Design the cover for the shoulder bolts of a welding robot, 400 a year. It lies on the flat floor, 167 mm across, of a recess in the aluminium lower arm, over sixteen bolt heads sunk in 21 mm counterbores on a 132 mm circle and a sunk grease plug at the centre. A 20 mm cable harness crosses above it and moves as the arm swings, held by a clamp at the recess's edge: the clamp's foot is 42 mm wide and begins 71 mm from the centre. The cover must come off for greasing while that clamp stays put. It carries no load, but sees spatter and dust.

Since all heads lie below the floor, a flat disc is enough: 3 mm DC01 sheet, laser cut, tumbled and powder coated. At 164 mm across it leaves 1.5 mm to the edge of the round floor and reaches 5.5 mm past the counterbores.

A notch, 46 mm wide with its floor 69 mm from the centre, clears the clamp's foot by 2 mm on three sides, so the cap lifts out past it once the harness is eased aside. Parts of two counterbores may stay uncovered there.

Three M3 screws hold it, on a 90 mm circle in the free band between plug and bolts, with the first 60° from the notch. They are countersunk, so nothing stands up to chafe the moving harness. The notch's inner corners have a 3 mm radius and its outer ones 2 mm.

The part in CadQuery (millimetres):

```python
"""Shoulder cap."""

import math
import cadquery as cq


def polar(r, angle, x=0, y=0):
    return x + r * math.cos(math.radians(angle)), y + r * math.sin(math.radians(angle))


CLEARANCE = 3.4
SUNK_HEAD = 6.72  # ISO 10642: head

LOW_CLAMP_R = 93
CAP_THICK = 3
LOW_CAP_D = 164

# A cap's outline, notched round the harness clamp on its x, so that it comes off by its own screws.
half, floor = 23, LOW_CLAMP_R - 24
r = LOW_CAP_D / 2
horn = math.sqrt((r - 1.9) ** 2 - (half + 2) ** 2)
# where the straight lines between rim and horns touch both
touch = math.degrees(math.atan2(half + 2, horn) + math.acos((r - 2) / (r - 1.9)))

result = (
    cq.Workplane("XY")
    .moveTo(*polar(r, touch))
    .threePointArc((-r, 0), polar(r, -touch))
    .lineTo(*polar(2, -touch, horn, -half - 2))
    .threePointArc((horn + 2, -half - 2), (horn, -half))
    .lineTo(floor + 3, -half)
    .threePointArc(polar(3, 225, floor + 3, 3 - half), (floor, 3 - half))
    .lineTo(floor, half - 3)
    .threePointArc(polar(3, 135, floor + 3, half - 3), (floor + 3, half))
    .lineTo(horn, half)
    .threePointArc((horn + 2, half + 2), polar(2, touch, horn, half + 2))
    .close()
    .extrude(CAP_THICK)
    .faces(">Z")
    .workplane(origin=(0, 0, CAP_THICK))
    .polarArray(90 / 2, 60, 360, 3)
    .cskHole(CLEARANCE, SUNK_HEAD, 90)
)
```
